- This is the turning sleeve of a robot arm's shoulder or elbow: it takes torque from the gear and passes it to the next link.
- Datum: the link housing's mouth, z = 0, forward positive.
- Link: 112 mm bore from z = 0. M3 screws come in radially at z = 28 and 40, every 30° except beside a side branch, 18 in all. A slot at 0° takes a 3 mm pin at z = 3.
- Bearings: 100 mm outside, stack from z = −6 to 22, held from behind by an M102 × 1 ring, 7 mm long: 5 mm of thread, then a 2 mm lip.
- Gear ring: 110 mm outside, seat at z = 56.8, twelve M5 on a 100 mm circle.
- Fixed parts inside: 86 mm across from z = 23 forward.
- Fixed band outside: 115.1 mm bore, behind z = 0. A fixed flange fills it up to z = −14.
- Peak torque 420 N m. Gear grease must stay in.
- Twelve a year.

The link's bore sets the outside at 111.9 mm, a slip fit. A 114 mm collar behind it stops the link at its mouth and turns inside the fixed band with 0.55 mm a side.

I turn the sleeve from 7075-T6 tube. The bearing seat ends at a shoulder in front, and the thread for the clamping ring lies behind it. Further forward the bore narrows to 88 mm, which clears the fixed parts by 1 mm and leaves a 12 mm wall.

That wall pays twice. The radial M3 holes can be blind, so grease cannot escape through those the branch leaves empty. It also holds the M5 threads, 8.5 mm deep. At peak each gear screw passes 420 / (12 × 0.05) = 700 N and each link screw 420 / (18 × 0.056) = 417 N.

A recess 2 mm deep centres the gear ring. Its rim is only 0.9 mm thick, so it locates and carries no torque.

The part in build123d (millimetres):

```python
"""Shoulder output housing; z = 0 lies 18 mm behind the link's mouth, forward positive."""

import functools
import math
from collections import namedtuple
from build123d import *

BARREL = 120  # every joint housing
BORE = 112
SPIGOT = BORE - 0.1  # slip fit in BORE
BAND = 18  # seam band between the fixed and the turning housing
PITCH = {2: 0.4, 2.5: 0.45, 3: 0.5, 4: 0.7, 5: 0.8, 6: 1, 8: 1.25}
EDGE = 0.5  # lead-in chamfers
TIGHT = -0.02
PAIR_ROWS, PAIR_STEP = (46, 58), 30  # paired M3 screws into a drive's output housing
CLOCK_PIN, CLOCK_PIN_L, CLOCK_OUT = 3, 6, 1.3  # a pin stands out of each spigot
CLOCK_SLOT = 6
MAIN_OD = 100
MAIN_W = 10
MAIN_AT = (12, 30)  # back-to-back pair; at a contact angle of 25 degrees its pressure centres lie 60 apart
MAIN_FRONT = MAIN_AT[1] + MAIN_W
OUTER_SHOULDER = 95
Gear = namedtuple("Gear", "od width pcd pitch screw cup boss boss_t bore cup_pcd cup_screw clamp_t stand_off hub_l")  # strain wave cup set, size 32
BIG_GEAR = Gear(od=110, width=14, pcd=100, pitch=81.3, screw=5, cup=37.8, boss=52, boss_t=6.8, bore=26, cup_pcd=40, cup_screw=8, clamp_t=5, stand_off=2, hub_l=6.2)
GEAR_SCREWS = 12
CUP_SEAT_AT = 51
BIG_CUP_ROOM = 88
BIG_GEAR_AT = CUP_SEAT_AT + BIG_GEAR.cup
OUTPUT_REAR = 5
OUTPUT_COLLAR = 114
LOCK_THREAD = 102
LOCK_L = 5
DOWN = (Align.CENTER, Align.CENTER, Align.MAX)
FLIP = Rot(180, 0, 0)


def polar(radius, angle):
    return radius * math.cos(math.radians(angle)), radius * math.sin(math.radians(angle))


def turns(count, first=0):
    return [first + 360 * k / count for k in range(count)]


def bolt_circle(diameter, count, z, first=0, facing=1):
    """Places on the face at z, looking out of it."""
    return [Pos(*polar(diameter / 2, a), z) * (Location() if facing > 0 else FLIP) for a in turns(count, first)]


def radial(diameter, z, angles):
    """Places on a barrel, looking outward."""
    return [Rot(0, 0, a) * Pos(diameter / 2, 0, z) * Rot(0, 90, 0) for a in angles]


def drill(places, d, depth):
    with Locations(*places):
        Cylinder(d / 2, depth, align=DOWN, mode=Mode.SUBTRACT)


tap = ream = drill  # threads are drawn plain; the name says how a hole is finished


def tap_blind(places, d, depth):
    drill(places, d, depth)
    drill(places, d - PITCH[d], depth + 3 * PITCH[d])


def clock_place(mouth, diameter):
    return mouth * radial(diameter, CLOCK_SLOT / 2, [0])[0]


def clock_hole(mouth, spigot=SPIGOT):
    ream([clock_place(mouth, spigot)], CLOCK_PIN + TIGHT, CLOCK_PIN_L - CLOCK_OUT)


def section(outline):
    """Half section of a turned piece from corners (diameter, z), or (diameter, z, edge): a chamfer, or a radius if negative."""
    with BuildSketch(Plane.XZ) as sketch:
        with BuildLine():
            Polyline(*[(c[0] / 2, c[1]) for c in outline], close=True)
        make_face()
        for d, z, edge in (c for c in outline if len(c) > 2):
            corner = sketch.vertices().sort_by_distance((d / 2, z, 0))[0]
            chamfer(corner, edge) if edge > 0 else fillet(corner, -edge)
    return sketch.sketch


BIG_GEAR_HOLES = functools.partial(bolt_circle, BIG_GEAR.pcd, GEAR_SCREWS)
LINK_MOUTH = Pos(0, 0, BAND)  # where a link begins on its drive
BIG_GEAR_SEAT = BIG_GEAR_AT - BIG_GEAR.width
OUTPUT_SEAT = [(OUTER_SHOULDER, MAIN_FRONT), (MAIN_OD, MAIN_FRONT), (MAIN_OD, MAIN_AT[0], 0.3), (LOCK_THREAD + 0.4, MAIN_AT[0]), (LOCK_THREAD + 0.4, OUTPUT_REAR + LOCK_L),
               (LOCK_THREAD, OUTPUT_REAR + LOCK_L), (LOCK_THREAD, OUTPUT_REAR), (OUTPUT_COLLAR, OUTPUT_REAR, EDGE), (OUTPUT_COLLAR, BAND), (SPIGOT, BAND)]
SHOULDER_OUTPUT_HOUSING = [*OUTPUT_SEAT, (SPIGOT, BIG_GEAR_SEAT + 2, 0.3), (BIG_GEAR.od + 0.02, BIG_GEAR_SEAT + 2), (BIG_GEAR.od + 0.02, BIG_GEAR_SEAT),
                           (BIG_CUP_ROOM, BIG_GEAR_SEAT, EDGE), (BIG_CUP_ROOM, MAIN_FRONT + 1, EDGE), (OUTER_SHOULDER, MAIN_FRONT + 1)]


def pairs(skip=0, diameter=BARREL):
    """The paired screws of a driven housing, but for those within skip degrees of its branch."""
    angles = [a for a in turns(360 // PAIR_STEP) if skip <= a <= 360 - skip]
    return [place for z in PAIR_ROWS for place in radial(diameter, z, angles)]


with BuildPart() as housing:
    revolve(section(SHOULDER_OUTPUT_HOUSING), Axis.Z)
    clock_hole(LINK_MOUTH)
    tap_blind(pairs(diameter=SPIGOT), 3, 7.5)
    tap_blind(BIG_GEAR_HOLES(BIG_GEAR_SEAT), 5, 8.5)

result = housing.part
```
